- Sits between a robot's cast aluminium forearm and the reducer of its roll axis.
- Datum: the forearm's front face, 164 mm across, with a 90 mm nose that stands 8 mm proud. Distances run forward along the axis.
- Reducer: its flange, 240 mm across, seats at 120 mm, with twelve M10 screws on a 216 mm circle. Its 190 mm pilot reaches 35 mm back and must be true to the shaft. An 8 mm dowel, 108 mm off the axis, sets its angle.
- A shaft runs through the middle in a ball bearing 45 x 75 x 16, from 32 to 48 mm. The forearm grows 0.3 mm more than the shaft when warm. A spring washer behind the bearing needs 3 mm.
- Bending at the forearm's face: 6.3 kN m at peak.
- Filled with grease, and tight against water.
- 600 a year.

Reducer pilot and bearing seat have to share one axis, so this is a lathe part: 6061-T6 bar, with both bores cut in one chucking.

- The outside flares from 164 mm at the forearm to 244 mm at the reducer.
- The 75 mm bearing seat is a sliding fit and starts at 29 mm. That leaves the washer its 3 mm and lets the bearing move as the forearm grows.
- A 50 mm thick floor takes twelve M12 screws on a 116 mm circle, put in from the reducer's side. At about 34 kN each they keep the seam shut up to 12 x 34 x 0.0267 m (its section modulus over its area) = 11 kN m, well above 6.3.
- The rear bore is 10 mm deep for the 8 mm nose, which leaves 2 mm for an O-ring.
- The O-ring alone does not make the part tight: the twelve screw holes lie outside it and run from the grease to the seam, so with it alone grease would creep out there and water in. When the part is bolted on, the seam therefore gets an unbroken ring of flange sealant outside the holes, between 130 and 164 mm across. It goes on clean, dry faces, and cures before the grease is filled in.
- The dowel's slot is radial, so the dowel sets only the angle and the pilot does the centring.
- A grease nipple and an outlet are tapped into the side.

The part in CadQuery (millimetres):

```python
"""Bell ring. z runs forward along the axis; the forearm's front face is at z = 1245."""

import cadquery as cq

EDGE = 0.5  # lead-in chamfer
PLAY = 0.04
PITCH = {6: 1, 10: 1.5}
TAP_DRILL = {6: 5, 10: 8.5}
CLEAR = {12: 13.5}
BEARING_D = 75  # 6009
WAVE_WASHER_ROOM = 3
DOWEL_D = 8
CORD_ROOM = 2
R4_PILOT, R4_SPIGOT, R4_FLANGE = 190, 35, 40
BELL_D = 244
BELL_START = 1277
BELL_END = 1365
BELL_NECK = 164
BELL_SEAM, BELL_FLOOR = 1245, 1295  # the forearm is turned between centres, so the bell is bolted on, and has the bearing's seat
NOSE_D = 90
BELL_NOSE = 8
J4_DOWEL, J4_DOWEL_LENGTH = (108, 0), 60  # through the reducer's flange: it sets the reducer's angle on the bell
J4_DOWEL_END = (J4_DOWEL_LENGTH - R4_FLANGE) / 2
DOWEL_SLOT = (DOWEL_D + 3, DOWEL_D + PLAY)  # radial, so that the dowel only clocks and the pilots centre
J4_FRONT_BEARING = 1277
BELL_NIPPLE, BELL_OUTLET = -75, 15  # angles about z


def tap(places, size, depth, drilled=None):
    """Blind threads; the drill goes three pitches further."""
    drilled = drilled or depth + 3 * PITCH[size]
    thread = places.circle(size / 2).extrude(-depth)
    return thread.union(places.circle(TAP_DRILL[size] / 2).extrude(-drilled))


NOSE_END = BELL_SEAM + BELL_NOSE + CORD_ROOM
WASHER_SEAT = J4_FRONT_BEARING - WAVE_WASHER_ROOM
PILOT_START = BELL_END - R4_SPIGOT - 2

# half section (r, z), with its square outer corners chamfered
BELL_RING = [
    (BELL_NECK / 2, BELL_SEAM),
    (BELL_NECK / 2 + 2, BELL_SEAM + 8),
    (BELL_D / 2, BELL_START),
    (BELL_D / 2, BELL_END - EDGE),
    (BELL_D / 2 - EDGE, BELL_END),
    (R4_PILOT / 2 + EDGE, BELL_END),
    (R4_PILOT / 2, BELL_END - EDGE),
    (R4_PILOT / 2, PILOT_START),
    (85 + EDGE, PILOT_START),
    (85, PILOT_START - EDGE),
    (85, BELL_FLOOR),
    (BEARING_D / 2 + EDGE, BELL_FLOOR),
    (BEARING_D / 2, BELL_FLOOR - EDGE),
    (BEARING_D / 2, WASHER_SEAT),  # the bearing floats: warm, the forearm grows 0.3 more than the shaft
    (33.5 + EDGE, WASHER_SEAT),
    (33.5, WASHER_SEAT - EDGE),
    (33.5, NOSE_END + EDGE),
    (33.5 + EDGE, NOSE_END),
    (NOSE_D / 2, NOSE_END),
    (NOSE_D / 2, BELL_SEAM + EDGE),
    (NOSE_D / 2 + EDGE, BELL_SEAM),
]

# both corners of the flare are rounded
section = (
    cq.Sketch()
    .polygon(BELL_RING + BELL_RING[:1])
    .vertices(cq.selectors.BoxSelector(
        (BELL_NECK / 2 + 1, BELL_SEAM + 7, -1), (BELL_D / 2 + 1, BELL_START + 1, 1)))
    .fillet(16)
)
bell = cq.Workplane("XZ").placeSketch(section).revolve(360, (0, 0, 0), (0, 1, 0))

# they keep the seam shut to 11 kN m; the drives' peak brings 6.3. Flange sealant outside their holes makes it tight
ring_bolts = (
    cq.Workplane("XY", origin=(0, 0, BELL_SEAM))
    .polarArray(116 / 2, 0, 360, 12)
    .circle(CLEAR[12] / 2)
    .extrude(BELL_FLOOR - BELL_SEAM)
)
bell = bell.cut(ring_bolts)

dowel_slot = (
    cq.Workplane("XY", origin=(*J4_DOWEL, BELL_END))
    .slot2D(*DOWEL_SLOT)
    .extrude(-J4_DOWEL_END - 1)
)
bell = bell.cut(dowel_slot)

reducer_bolts = cq.Workplane("XY", origin=(0, 0, BELL_END)).polarArray(216 / 2, 15, 360, 12)
bell = bell.cut(tap(reducer_bolts, 10, 23))

port = tap(cq.Workplane("YZ", origin=(BELL_D / 2, 0, 1312)), 6, 10, 40)
for angle in (BELL_NIPPLE, BELL_OUTLET):
    bell = bell.cut(port.rotate((0, 0, 0), (0, 0, 1), angle))

result = bell
```
